This hub links a motor's shaft to the friction disc of its holding brake.

1. The shaft is 16.98 mm across. The hub sits between a shoulder and a circlip groove 14 mm further on.
2. A parallel key, 5 x 5 x 12 mm with round ends, lies 3 mm deep in the shaft.
3. The disc is 4 mm thick, phenolic, with a 30.05 mm square hole whose corners have a 2.5 mm radius. It must slide freely along the hub by a few tenths of a millimetre.
4. Torque is 9.2 N m in either direction, held at standstill.
5. Turning play between hub and disc: 0.3 degrees at most.
6. From the shoulder, the first 2.5 mm of the hub turn inside a fixed steel bore of 42 mm.
7. Dry lining dust, up to 100 °C.
8. 10,000 a year.

A square block with a keyed bore has the same section from end to end, which is what powder pressing does well. The keyway comes out of the press finished, with no broaching. Sintered steel is strong enough: at the key, 9.2 N m / 8.5 mm is 1,080 N on about 7 × 2.1 mm of flank, or 74 MPa.

Two fits need more accuracy than sintering gives. The bore is reamed to 17 mm, and the flats are ground to 30 mm. The disc then has 0.05 mm of play, and the flats reach 12 mm from their middle, so it can turn by 0.05 / 12 = 0.24 degrees in total.

The corners have a 3 mm radius. They clear the disc's 2.5 mm corners, so only the flats bear, and they measure 39.9 mm across, which leaves 1 mm inside the steel bore. Over the keyway 4.2 mm of metal remains. Both ends are pressed with a 0.5 mm chamfer, which roughly centres the disc, and a flat land round it for the punches' rims. Once the flats are ground, that land would be a square step 0.25 mm wide, and the disc could catch there, as it has only 0.025 mm of play a side. So a 0.25 mm bevel is cut at both ends after grinding. It takes the whole step away and carries the chamfer on to the flats, as one slope of 0.75 mm that leads the disc on.

CAD program (CadQuery, mm):

```python
"""Brake hub."""

import cadquery as cq

LEAD_IN = 0.5
LAND = 0.25  # for the punches' rims; bevelled off after grinding
HUB = 14
HUB_SQUARE = 30
HUB_CORNER_R = 3
HUB_BORE = 17
KEY = (5, 12)
KEY_FIT = 0.02
KEY_HUB_DEPTH = 2.3

keyway = (
    cq.Workplane("XY")
    .center(0, HUB_BORE / 4 + KEY_HUB_DEPTH)
    .rect(KEY[0] + KEY_FIT, HUB_BORE / 2)
    .extrude(HUB)
    .edges("|Z")
    .fillet(0.25)
)

hub = (
    cq.Workplane("XY")
    .rect(HUB_SQUARE, HUB_SQUARE)
    .extrude(HUB)
    .edges("|Z")
    .fillet(HUB_CORNER_R)
    .faces("|Z")
    .edges()
    .chamfer(LEAD_IN + LAND)  # pressed chamfer and cut bevel, in one slope
    .faces(">Z")
    .workplane(origin=(0, 0, HUB))
    .hole(HUB_BORE)
    .cut(keyway)
)

result = hub
```
